In a panel that feeds one gas line from either of two cylinders, this fitting joins the pipes from the two shut-off valves to the one that leads up to the regulator. All three pipes end in 1/4 NPT male threads with their axes in one plane, two in line and the third square to them from their midpoint; each is made up with tape and a spanner until it is 9.3 mm in, and may need one more turn of 1.4 mm to bring its neighbour upright, while the pipes' lengths can be cut to suit. The fitting holds high-purity nitrogen or argon at 207 bar, with proof at 310 bar, from -40 to +74 °C, its axes lie 20 mm in front of a flat plate, and 1,000 are needed a year.

Three arms cut from solid bar would turn most of it into chips, so at 1,000 a year I cast the tee in 316 by lost wax. Then I drill it, cut the threads and electropolish it for the clean gas.

Each port has 10.7 mm of full thread, which is the 9.3 mm of normal make-up plus the extra turn. A relief behind it lets the threading tool run out. The run is 52 mm long and the branch reaches 27 mm, so the ports end at least 12 mm from the centre and only the 7 mm bores meet there.

The arms are 18.5 mm across, which leaves 2.4 mm of wall at the thread. At proof that sees 31 MPa × (18.5² + 13.72²) / (18.5² - 13.72²) = 107 MPa, before the wedging of the taper thread.

The middle is hexagonal, 19 mm across flats, so a spanner can hold it while the pipes are tightened. The crotches have a 3 mm radius, as a sharp inner corner invites cracks in a casting.

CAD program (build123d, mm):

```python
"""Tee."""

from build123d import *

NPT_D = 13.72
NPT_CORE = 11.1
NPT_MOUTH = 14.6
NPT_DEPTH, NPT_RELIEF_D, NPT_RELIEF_W, NPT_DRILLED = 10.7, 13, 1.6, 12.7  # a port's full thread (10 in the standard) runs out into a groove, which a pipe may enter
DRILL_POINT = 0.18
TEE_RUN, TEE_BRANCH, TEE_D, TEE_AF, TEE_FLATS = 52, 27, 18.5, 19, 34
PIPE_BORE = 7
UP = (Align.CENTER, Align.CENTER, Align.MIN)
CUT = Mode.SUBTRACT


def rod(d, z0, z1, mode=Mode.ADD, top=None):
    """A round feature on the axis; with top it tapers to that diameter."""
    with Locations((0, 0, z0)):
        if top is None:
            Cylinder(d / 2, z1 - z0, align=UP, mode=mode)
        else:
            Cone(d / 2, top / 2, z1 - z0, align=UP, mode=mode)


def drilled(d, depth):
    """A blind hole down from the current places, with the drill's point."""
    rod(d, -depth, 0, CUT)
    rod(0, -depth - DRILL_POINT * d, -depth, CUT, top=d)


def facing(angle, r, z):
    """The mouth of a radial hole."""
    return Rot(Z=angle) * Pos(r, 0, z) * Rot(Y=90)


def npt_ports(*mouths):
    with Locations(*mouths):
        drilled(NPT_CORE, NPT_DRILLED)
        rod(NPT_D, -NPT_DEPTH, 0, CUT)
        rod(NPT_RELIEF_D, -NPT_DEPTH - NPT_RELIEF_W, -NPT_DEPTH, CUT)
        rod(NPT_D, (NPT_D - NPT_MOUTH) / 2, 0, CUT, top=NPT_MOUTH)


TEE_ARMS = [(0, TEE_RUN / 2), (180, TEE_RUN / 2), (90, TEE_BRANCH)]


def tee_casting(stock=0):
    with BuildPart() as casting:
        with BuildSketch(Plane.YZ):
            RegularPolygon(TEE_AF / 2, 6, major_radius=False)
        extrude(amount=TEE_FLATS / 2, both=True)
        with BuildSketch(Plane.XZ):
            RegularPolygon(TEE_AF / 2, 6, major_radius=False)
        extrude(amount=-TEE_FLATS / 2)
        fillet([e for e in casting.edges() if e.center().Y > 0 and abs(abs(e.center().X) - e.center().Y) < 0.01], 3)  # the crotches
        for angle, reach in TEE_ARMS:
            with Locations(facing(angle, 0, 0)):
                rod(TEE_D, 0, reach + stock)
    return casting.part


with BuildPart() as tee:
    add(tee_casting())
    npt_ports(*[facing(angle, reach, 0) for angle, reach in TEE_ARMS])
    Cylinder(PIPE_BORE / 2, TEE_RUN, rotation=(0, 90, 0), mode=CUT)
    with Locations(facing(90, TEE_BRANCH, 0)):
        drilled(PIPE_BORE, TEE_BRANCH - 1)

result = tee.part
```
